Three chuck jaws on a welding positioner must move together when a lever is pulled, and stay tight when it is let go. This part drives them. Heights are above the table; angles run anticlockwise from above.

- Jaws move 12.7 mm a turn, inward when it turns anticlockwise. Teeth: 6.5 mm wide in the middle and 5.1 mm at the ends, with convex flanks, 26 mm long, 12.7 mm apart, from 41 to 45.5 mm high.
- In mid position, teeth are centred at radius 189.5 mm at 60°, 193.7 at 180° and 197.9 at 300°. Travel: 60 mm in, 85 mm out.
- One tooth may press with 3 kN, outward or, when the jaws grip in a bore, inward.
- Hub 349.8 mm; room 460 mm across, between 22.9 and 45.1 mm.
- Four levers below, 30 mm wide, at −1° and every 90°, with 9 mm holes at 201 and 219 mm radius. Two hands give 150 N m.
- Greased from below through an M6 nipple.
- Dusty shop; 300 a year.

A flat spiral gives all three jaws the same travel. Its 12.7 mm lead at about 200 mm radius is a slope of 12.7 / (2π × 200) = 0.01, or 0.6°. Greased steel needs about 6° to slip, so the jaws can't push it back.

The ring is flame-cut from 42CrMo4, milled, nitrided against wear and ground. Nitriding distorts a thin ring less than quenching.

- **Ridge:** 6 mm wide, 0.2 mm less than the gap between teeth. It is 4.5 mm high and makes four turns, less what the bore cuts off. A tooth's convex flank touches it only in the middle, about 2.5 mm above the floor, and so loads some 6 mm of its length: 3,000 / (6 × 6) = 83 MPa in shear and 3,000 × 2.5 × 6 / (6 × 6²) = 208 MPa in bending. Tempered 42CrMo4 yields at about 750 MPa.
- **Ridge's inner end:** too weak for gripping in bores. With the jaws closed, the 60° jaw has only its last tooth in mesh, and when the jaws grip in a bore, it presses inward on ridge that the ring's own bore has thinned to 1.9 mm, and the set-back of its outer flank, explained below, to 1.6 mm. There 3 kN gives 3,000 × 2.5 × 6 / (6 × 1.6²) = 2,930 MPa, which breaks it. The chuck body's designer is asked to mark it for gripping only in bores of 90 mm and more on the jaws' inner steps, and of 240 mm and more on their outer ones: that keeps the jaws 9 mm from closed, where each has a whole tooth on ridge of full width. (The 300° jaw's last tooth is cut short by the jaw's end.) Another tooth may still meet the thinned ridge, as in a 98 mm bore, so the ridge's outer flank stands back 0.3 mm over its first 60°. The whole tooth then takes the load. Over the next 60° the flank runs out to its full width, so that no tooth meets a step as the jaws open. There the ridge is at least 3.4 mm thick and bears 3 kN by itself: 3,000 × 2.5 × 6 / (6 × 3.4²) = 649 MPa. The flank is milled back before nitriding, and so keeps its hard skin. Of the 1.9 mm, 1.6 mm are left, enough to push an empty jaw open: 100 N gives 100 × 2.5 × 6 / (6 × 1.6²) = 98 MPa. Gripping in smaller bores than those marked would still break the ridge, so the mark must not be left off.
- **Plate:** 17.5 mm thick, 350 to 456 mm across. With the ridge it stands 22 mm high in 22.2 mm of room.
- **Levers:** slots 30.3 mm wide and 2 mm deep take their torque. The M8 core holes stop 3 mm below the spiral's floor, before the drill's point.
- **Grease:** a 5 mm hole opens between two turns.

The model, in build123d:

```python
"""Scroll. z = 0 is its underside; turned anticlockwise, it closes the jaws."""

from math import cos, radians, sin
from build123d import *

PITCH = {3: 0.5, 4: 0.7, 5: 0.8, 6: 1, 8: 1.25, 10: 1.5, 12: 1.75}
NIPPLE_THREAD_L = 5.5
UP = (0, 0, 1)
CHUCK_D = 500
CHUCK_HUB_D = 350
SCROLL_D, SCROLL_Z, SCROLL_FACE, SPIRAL_TOP = 456, 23, 40.5, 45
SPIRAL_PITCH = 12.7
SPIRAL_R = 181
SPIRAL_W = 6
SPIRAL_FROM, SPIRAL_TO = -210, 1230  # degrees; it runs out into the bore, so that closed jaws stay in mesh
SPIRAL_RELIEF, RELIEF_FULL_TO, RELIEF_TO = 0.3, -150, -90  # the outer flank stands back where the bore thins the ridge, and runs out between these angles
SPIRAL_H = SPIRAL_TOP - SCROLL_FACE
SCROLL_NIPPLE_ANGLE, SCROLL_NIPPLE_TURN = 44, 1.5
LEVER_W = 30
LEVER_ANGLE = -1
LEVER_SCREW_RS = (201, 219)
LEVER_THREAD_L = 10
LEVER_SLOT_W = LEVER_W + 0.3
LEVER_SINK = 2
LEVER_CORE_L = LEVER_THREAD_L + 2 * PITCH[8]  # the drill's point stays under the spiral's floor


def polar(r, angle):
    return r * cos(radians(angle)), r * sin(radians(angle))


def circle_of(pcd, count, start=0):
    return [polar(pcd / 2, start + 360 * k / count) for k in range(count)]


def at_z(z):
    return Plane.XY.offset(z)


def outline(plane, points):
    """A closed polygon as a sketch, whichever way round it is listed."""
    turn = sum(a[0] * b[1] - a[1] * b[0] for a, b in zip(points, points[1:] + points[:1]))
    with BuildSketch(plane) as sketch:
        Polygon(*(points if turn > 0 else points[::-1]), align=None)
    return sketch.sketch


def circles(plane, d, spots=((0, 0),), bore=0):
    with BuildSketch(plane) as sketch:
        with Locations(*spots):
            Circle(d / 2)
            if bore:
                Circle(bore / 2, mode=Mode.SUBTRACT)
    return sketch.sketch


def rectangles(plane, w, h, spots=((0, 0),), r=0):
    with BuildSketch(plane) as sketch:
        with Locations(*spots):
            RectangleRounded(w, h, r) if r else Rectangle(w, h)
    return sketch.sketch


def stepped(start, steps, bore=0):
    """Half section of a turned piece about z: each step is (diameter, the z where it ends)."""
    points, z = [(bore / 2, start)], start
    for d, end in steps:
        points += [(d / 2, z), (d / 2, end)]
        z = end
    return outline(Plane.XZ, points + [(bore / 2, z)])


def cut(sketch, depth, both=False):
    extrude(sketch, amount=depth, both=both, mode=Mode.SUBTRACT)


def drill(plane, d, depth, spots=((0, 0),), both=False):
    cut(circles(plane, d, spots), depth, both)


def core_d(d, pitch=None):
    return round(d - (pitch or PITCH[d]) + 0.01, 1)


LEVER_SCREWS = [spot for r in LEVER_SCREW_RS for spot in circle_of(2 * r, 4, LEVER_ANGLE)]
SCROLL_NIPPLE = polar(SPIRAL_R + SPIRAL_PITCH * (SCROLL_NIPPLE_TURN + SCROLL_NIPPLE_ANGLE / 360), SCROLL_NIPPLE_ANGLE)  # between two turns


def spiral_r(angle):
    return SPIRAL_R + SPIRAL_PITCH * angle / 360


def flank_r(angle, side):
    """The ridge's inner (-1) or outer (1) flank; the outer one leaves the load to a tooth on thicker ridge."""
    back = SPIRAL_RELIEF * min(max((RELIEF_TO - angle) / (RELIEF_TO - RELIEF_FULL_TO), 0), 1)
    return spiral_r(angle) + side * SPIRAL_W / 2 - (back if side > 0 else 0)


with BuildPart() as scroll:
    revolve(stepped(0, [(SCROLL_D, SCROLL_FACE - SCROLL_Z)], CHUCK_HUB_D))
    with BuildSketch(at_z(SCROLL_FACE - SCROLL_Z)):
        with BuildLine():
            for side in (-1, 1):
                for start in range(SPIRAL_FROM, SPIRAL_TO, 60):
                    ThreePointArc(*[polar(flank_r(a, side), a) for a in (start, start + 30, start + 60)])
            for a in (SPIRAL_FROM, SPIRAL_TO):
                Line(polar(flank_r(a, -1), a), polar(flank_r(a, 1), a))
        make_face()
        Circle(CHUCK_HUB_D / 2, mode=Mode.SUBTRACT)
    extrude(amount=SPIRAL_H, dir=UP)
    for angle in (LEVER_ANGLE, LEVER_ANGLE + 90):  # the slots take the levers' torque
        cut(rectangles(Plane.XY.rotated((0, 0, angle)), CHUCK_D, LEVER_SLOT_W), LEVER_SINK)
    drill(at_z(LEVER_SINK), 8, LEVER_THREAD_L, LEVER_SCREWS)
    drill(at_z(LEVER_SINK), core_d(8), LEVER_CORE_L, LEVER_SCREWS)
    drill(Plane.XY, 6, NIPPLE_THREAD_L + 2, [SCROLL_NIPPLE])
    drill(Plane.XY, core_d(6), SCROLL_FACE - SCROLL_Z, [SCROLL_NIPPLE])  # leads grease into the spiral

result = scroll.part
```
